Design the hollow shaft of a joint motor in a robot arm. It turns at up to 1,750 rpm and passes about 4.5 N m to a gear. Every gram counts, since an arm has seven. From its front end:

- 0 to 2.8 mm: the gear's wave generator, 40 mm bore, pressed on, held by four M3 screws on a 34 mm circle from the front.
- 3 to 10 mm: bearing 40 x 52 x 7.
- 14.5 to 49.5 mm: magnet rotor, 51 mm bore, bonded.
- 51.5 to 58.5 mm: bearing 30 x 42 x 7.
- 62 to 72 mm: brake disc, loose on two flats 27.5 mm apart in a 29.5 mm round; it slides 0.1 mm each way between the brake's faces, and stops 3.2 N m.
- 77.5 to 82.5 mm: encoder ring, 27 mm bore.
- Inside: a cable sleeve, 22 mm across, which turns slowly with the output and must not be touched. A seal 28 mm across and 4 mm wide sits between them at the front.

Seventy a year.

The order of the parts dictates a stepped shaft, largest in the middle, loaded from both ends. Torque is small, so lightness picks the material: 7075-T6, turned, with flats and holes milled after.

Both bearing seats are 0.01 mm over size for a light press. The wave generator shares the front 40 mm seat with its bearing, so the two are cut as one diameter and run true to each other. A 55 mm collar stops the rotor, and a step at 77.5 mm sets the encoder ring's place.

The bore is 23 mm, which leaves 0.5 mm all round the sleeve. It opens to 28 mm for the first 4 mm to take the seal.

Under the magnets the shaft is a thick drum that carries little. Fourteen 6 mm holes, 34 mm deep, take about 38 g out of it. They leave 1.5 mm of metal under the rotor's bond.

The flats start at 61 mm, 1 mm ahead of the brake disc's front. If they started level with it, at 62 mm, the disc couldn't slide the 0.1 mm forward to the brake's front plate; the shaft would take the springs' push and the brake might not hold. To the rear the flats run out through the step at 77.5 mm, so that the disc slides on from that end.

CAD program (CadQuery, mm):

```python
"""Rotor shaft. Its front end lies at z = 43, and z runs to the rear."""

import cadquery as cq

PLAY = 0.03  # comes off the shaft of a slip fit
SNUG = 0.01  # a k5 bearing seat is this much over size
EDGE = 0.5  # lead-in on turned edges
PITCH = {2: 0.4, 2.5: 0.45, 3: 0.5, 4: 0.7, 5: 0.8, 6: 1, 8: 1.25}
SPLINE_Z, SPLINE_W = 28, 14
WAVE_SCREW_R = 17
MOTOR_Z = SPLINE_Z + SPLINE_W
FRONT_BEARING, FRONT_BEARING_Z = (40, 52, 7), 46  # 6808, C3
REAR_BEARING, REAR_BEARING_Z = (30, 42, 7), 94.5  # 6806
STACK_Z = 59.5
STACK_L = 32
ROTOR_BORE = 51
BRAKE_Z = 104
BRAKE_L = 16
DRUM_HOLES, DRUM_HOLE_D, DRUM_HOLE_R = 14, 6, 21  # they lighten the drum under the rotor
SHAFT_BORE, BRAKE_SEAT, BRAKE_FLATS, RING_SEAT = 23, 29.5, 27.5, 27
SHAFT_SEAL_OD, SHAFT_SEAL_W = 28, 4  # between rotor shaft and sleeve: it keeps the gear's grease off brake and encoders
DISC_T = 5
CARRIER_Z = BRAKE_Z + BRAKE_L
MOTOR_RING_Z = CARRIER_Z + 0.5


def section(*points, edge=EDGE):
    """Half section of a round piece from (diameter, z) points; square outside corners are broken."""
    ring = [cq.Vector(d / 2, z) for d, z in points]
    turn = sum(a.cross(b).z for a, b in zip(ring, ring[1:] + ring[:1]))
    outline = []
    for before, here, after in zip(ring[-1:] + ring, ring, ring[1:] + ring[:1]):
        a, b = here - before, after - here
        broken = a.cross(b).z * turn > 0 and abs(a.dot(b)) < 1e-6 and min(a.Length, b.Length) > 2.3 * edge
        outline += [here - a.normalized() * edge, here + b.normalized() * edge] if broken else [here]
    return cq.Workplane("XZ").polyline([(p.x, p.y) for p in outline]).close()


def holes(r, count, z, d, depth):
    """Cutters for a circle of holes that go up from z, or down if the depth is negative."""
    return cq.Workplane("XY", origin=(0, 0, z)).polarArray(r, 0, 360, count).circle(d / 2).extrude(depth)


nose, rotor, end = MOTOR_Z + 1, STACK_Z - 2, MOTOR_RING_Z + DISC_T
front, rear, step = FRONT_BEARING_Z + FRONT_BEARING[2], REAR_BEARING_Z + REAR_BEARING[2], MOTOR_RING_Z  # the step sets the encoder's gap

shaft = section(
    (SHAFT_SEAL_OD, nose),
    (FRONT_BEARING[0] + SNUG, nose),
    (FRONT_BEARING[0] + SNUG, front),
    (FRONT_BEARING[0] + 3.5, front),
    (FRONT_BEARING[0] + 3.5, front + 2),
    (ROTOR_BORE + 4, front + 2),
    (ROTOR_BORE + 4, rotor),
    (ROTOR_BORE - PLAY, rotor),
    (ROTOR_BORE - PLAY, REAR_BEARING_Z - 2),
    (REAR_BEARING[0] + 3.5, REAR_BEARING_Z - 2),
    (REAR_BEARING[0] + 3.5, REAR_BEARING_Z),
    (REAR_BEARING[0] + SNUG, REAR_BEARING_Z),
    (REAR_BEARING[0] + SNUG, rear),
    (BRAKE_SEAT - PLAY, rear + 1),
    (BRAKE_SEAT - PLAY, step),
    (RING_SEAT - PLAY, step),
    (RING_SEAT - PLAY, end),
    (SHAFT_BORE, end),
    (SHAFT_BORE, nose + SHAFT_SEAL_W),
    (SHAFT_SEAL_OD, nose + SHAFT_SEAL_W),
).revolve(360, (0, 0, 0), (0, 1, 0))

# flats for the brake's hub, out through the step
flats = (
    cq.Workplane("XY", origin=(0, 0, BRAKE_Z))
    .rarray(BRAKE_FLATS + 10, 1, 2, 1)
    .rect(10, 20)
    .extrude(BRAKE_L + 1)
)
shaft = shaft.cut(flats)

# blind M3 threads in the nose, drilled three pitches deeper
shaft = shaft.cut(holes(WAVE_SCREW_R, 4, nose, 3, 9.5))
shaft = shaft.cut(holes(WAVE_SCREW_R, 4, nose, 3 - PITCH[3], 9.5 + 3 * PITCH[3]))

shaft = shaft.cut(holes(DRUM_HOLE_R, DRUM_HOLES, REAR_BEARING_Z - 2, DRUM_HOLE_D, -(STACK_L + 2)))

result = shaft
```
